We need the screw that pulls a robot finger closed. A gearmotor turns it, and a bronze nut with an M4 x 0.7 thread, 7.5 mm long, runs along it.

Positions are along the screw from the knuckle's axis, negative toward the motor:
- Nut centre travels from -11.5 to -21.9 mm.
- A 5 mm bush fills a wall from -26.3 to -27.8.
- Two thrust bearings, 5 x 10 x 4 mm, sit behind that wall with 1.2 mm between them. They must hold the screw both ways. A 5 x 10 mm shim, about 0.3 mm thick, lies between the rear one and the gearhead's nose, which backs it.
- The motor's tang, 1.55 mm thick and 3 mm wide, reaches in from -37.3 to -34.3. The gearhead's shaft takes no thrust.
- When the finger is closed, a 3 mm cross tube stands at -6.6, its centre 2.4 mm above the screw's axis.

Worst load is 750 N of pull with 270 N mm of torque. Greased for life, indoors. 1,000 a year.

Pull runs from the nut to a collar between the two bearings, so the screw is one turned piece: thread, journal, collar, journal. Stainless 303 cuts cleanly and won't rust under old grease.

The collar is 7.5 mm across and 1.2 mm thick. Both journals are 4.97 mm, to run in the 5 mm bores. A 1.6 mm slot, 3 mm deep, takes the tang and leaves it free along the axis, so no thrust reaches the gearhead's shaft; a push on the screw goes through the rear bearing and the shim into the gearhead's nose.

The thread ends in a relief 3.1 mm in diameter, the weakest section: 750/7.5 = 100 MPa of tension, plus about 46 MPa of shear from the torque. That is well within the steel.

At the front the screw stops at -8.4 mm, which clears the cross tube of the closed finger by about 0.4 mm. The nut still holds about 6 mm of thread at either end of its travel. A small centre hole there supports the slender end on the lathe.

CAD program (CadQuery, mm):

```python
"""Lead screw."""

import math
import cadquery as cq

SCREW_D = 4
SCREW_END = -8.4
CHANNEL_END = -26.3
THRUST = (5, 10, 4)  # F5-10M: bore, outside, width
THRUST_WALL = 1.5
COLLAR_D = 7.5
COLLAR_T = 1.2
TANG = 1.5
TANG_LENGTH = 3
THRUST_FRONT = CHANNEL_END - THRUST_WALL
COLLAR_X = THRUST_FRONT - THRUST[2]
THRUST_REAR = COLLAR_X - COLLAR_T - THRUST[2]

SCREW_TAIL = THRUST_REAR - 0.15  # it centres the shim
SCREW_RELIEF = (CHANNEL_END, 1.5, 3.1)  # from, width, diameter
SCREW_JOURNAL, CENTRE_HOLE = THRUST[0] - 0.03, 1.4

r, journal, (relief, wide, neck) = SCREW_D / 2, SCREW_JOURNAL / 2, SCREW_RELIEF
centre_depth = CENTRE_HOLE / 2 / math.tan(math.radians(30))

profile = [
    (SCREW_TAIL, 0),
    (SCREW_END - centre_depth, 0),
    (SCREW_END, CENTRE_HOLE / 2),
    (SCREW_END, r - 0.4),
    (SCREW_END - 0.4, r),
    (relief + wide, r),
    (relief + wide, neck / 2),
    (relief, neck / 2),
    (relief, journal - 0.2),
    (relief - 0.2, journal),
    (COLLAR_X, journal),
    (COLLAR_X, COLLAR_D / 2),
    (COLLAR_X - COLLAR_T, COLLAR_D / 2),
    (COLLAR_X - COLLAR_T, journal),
    (SCREW_TAIL + 0.1, journal),
    (SCREW_TAIL, journal - 0.1),
]
screw = cq.Workplane("XY").polyline(profile).close().revolve(360, (0, 0, 0), (1, 0, 0))

slot = (
    cq.Workplane("XY")
    .box(TANG_LENGTH + 1, TANG + 0.1, 6)
    .translate((SCREW_TAIL + (TANG_LENGTH - 1) / 2, 0, 0))
)

result = screw.cut(slot)
```
